Under the floor of a small indoor robot, a 0.39 kg battery pack sits in an open well that needs a removable closure; five are needed a year. The floor has a recess of 103 x 133 mm with 6.5 mm corners, 4.5 mm deep to its seat, with six pilot holes for ST2.9 tapping screws (heads 2.4 mm high, 5.5 mm across) at x = ±45 and y = -57, 0 and 57 mm from the recess's middle; the holes may stray by 0.3 mm, and nothing may hang below the floor. The pack's middle is at y = -26 mm and its underside 4 mm above the seat, where a 60 x 50 x 6 mm foam pad, glued to the closure and squeezed to 4 mm, holds it.

The closure carries 3.8 N of battery and the foam's push, and must lie in the recess with its screw heads. Heads of 2.4 mm leave 2.1 mm of the 4.5 mm depth, so I take 2 mm sheet. ABS is tough enough to be dropped and refitted. As a strip 100 mm wide between screws 90 mm apart, it bends under 0.4 mm from the pack's weight alone. The squeezed foam can bend it further, but its push fades as the sheet gives and ends at 2 mm, within the 2.5 mm between the sheet and the floor's underside.

A flat plate can be routed from a file with no tooling. It must not be laser-cut: ABS melts under the beam and gives off poisonous fumes, hydrogen cyanide among them. It measures 102 x 132 mm with 6 mm corners, which leaves 0.5 mm all round. The six holes are 3.8 mm for 2.9 mm screws: 0.45 mm of play on each side covers the 0.3 mm by which the pilot holes stray. They are plain, as the recess already hides the heads.

The model, in build123d:

```python
"""Battery door."""

from build123d import *

UP, DOWN, FRONT, BACK, LEFT, RIGHT = (Vector(v) for v in ((0, 0, 1), (0, 0, -1), (0, -1, 0), (0, 1, 0), (-1, 0, 0), (1, 0, 0)))
CUT = Mode.SUBTRACT
COVER_CLEAR = 3.8
DOOR = (102, 132, 2)
DOOR_HOLES = [(x, y) for x in (-45, 45) for y in (-57, 0, 57)]


def posts(points, d, length, way=UP, mode=Mode.ADD):
    """Cylinders that start at the points and run along way."""
    with Locations(*[Plane(p, z_dir=way) for p in points]):
        Cylinder(d / 2, length, align=(Align.CENTER, Align.CENTER, Align.MIN), mode=mode)


def holes(points, d, depth, way=DOWN, lead_in=0.0):
    """Holes that start at the points and run along way."""
    posts(points, d, depth, way, CUT)
    if lead_in:
        with Locations(*[Plane(p, z_dir=way) for p in points]):
            Cone(d / 2 + lead_in, d / 2, lead_in, align=(Align.CENTER, Align.CENTER, Align.MIN), mode=CUT)


def slab(plane, width, height, radius, length, centres=((0, 0),), mode=Mode.ADD):
    """Rounded rectangles on the plane, extruded along its normal."""
    with BuildSketch(plane) as outline:
        with Locations(*centres):
            RectangleRounded(width, height, radius)
    extrude(outline.sketch, amount=length, mode=mode)


def at_z(points, z):
    return [(x, y, z) for x, y in points]


with BuildPart() as door:
    slab(Plane.XY, DOOR[0], DOOR[1], 6, DOOR[2])
    holes(at_z(DOOR_HOLES, 0), COVER_CLEAR, DOOR[2], UP)

result = door.part
```
